Hold down a plastic water tank on a steel deck, removable with one hex key.

All sizes are from the middle of the tank's floor. The tank is 210 mm long in x, 480 mm wide in y and 250 mm high. A groove 40.4 mm wide and 5 mm deep crosses its top along x, at y = 0. Full, it weighs 22 kg.

The deck is 6 mm thick with tapped M6 holes at x ±127, y 0; the screws are M6 x 8 with 10 mm heads. A battery stands at x −145, and the deck ends at x 144.

Bumps can throw the tank upward with a net 1 g. Spilled water is normal. Quantity: 300 a year.

The groove asks for a band over the top, and a band 40 mm wide can be made from flat bar. So the strap is 40 x 2 mm DC01 bar, bent four times, drilled and zinc plated against spilled water.

Its legs stand 210.4 mm apart inside, 0.2 mm clear of the tank on each side. The crosspiece has its underside at 245 mm, on the groove's floor, and the groove's walls keep the tank from sliding along y.

The feet turn outward and end at x ±138, short of both the battery and the deck's edge. Their 6.6 mm holes lie at ±127, and with 2 mm of strap the M6 x 8 screws still fill the deck's thread.

A net 1 g upward is 216 N, or 108 N a leg. About 21 mm from the screw, that bends the foot with 2.2 N m, or about 100 MPa beside the screw's hole.

CAD program (CadQuery, mm):

```python
"""Tank strap."""

import cadquery as cq

SIDES = (1, -1)
CLEAR = {3: 3.4, 4: 4.5, 5: 5.5, 6: 6.6, 8: 9, 10: 11}

TRAY_T = 2
TANK = (210, 480, 250)
TANK_GROOVE = 5
STRAP_WIDTH = 40
STRAP_FOOT = 22
STRAP_PLAY = 0.2

long = TANK[0]
height = TANK[2] - TANK_GROOVE

x, low, top = (long + TRAY_T) / 2 + STRAP_PLAY, TRAY_T / 2, height + TRAY_T / 2
foot = long / 2 + 1.5 * STRAP_FOOT
half = TRAY_T / 2

part = (
    cq.Workplane("XZ")
    .polyline([
        (-foot, low + half),
        (-x - half, low + half),
        (-x - half, top + half),
        (x + half, top + half),
        (x + half, low + half),
        (foot, low + half),
        (foot, low - half),
        (x - half, low - half),
        (x - half, top - half),
        (-x + half, top - half),
        (-x + half, low - half),
        (-foot, low - half),
    ])
    .close()
    .extrude(STRAP_WIDTH / 2, both=True)
)

# inside of the bends, then outside
part = (
    part.edges("|Y")
    .filter(lambda e: abs(e.Center().x) < foot - 1 and low < e.Center().z < top)
    .fillet(TRAY_T)
)
part = (
    part.edges("|Y")
    .filter(lambda e: abs(e.Center().x) < foot - 1 and not low < e.Center().z < top)
    .fillet(2 * TRAY_T)
)

# screw holes in the feet
result = (
    part.copyWorkplane(cq.Workplane("XY", origin=(0, 0, TRAY_T)))
    .pushPoints([(s * (long / 2 + STRAP_FOOT), 0) for s in SIDES])
    .hole(CLEAR[6])
)
```
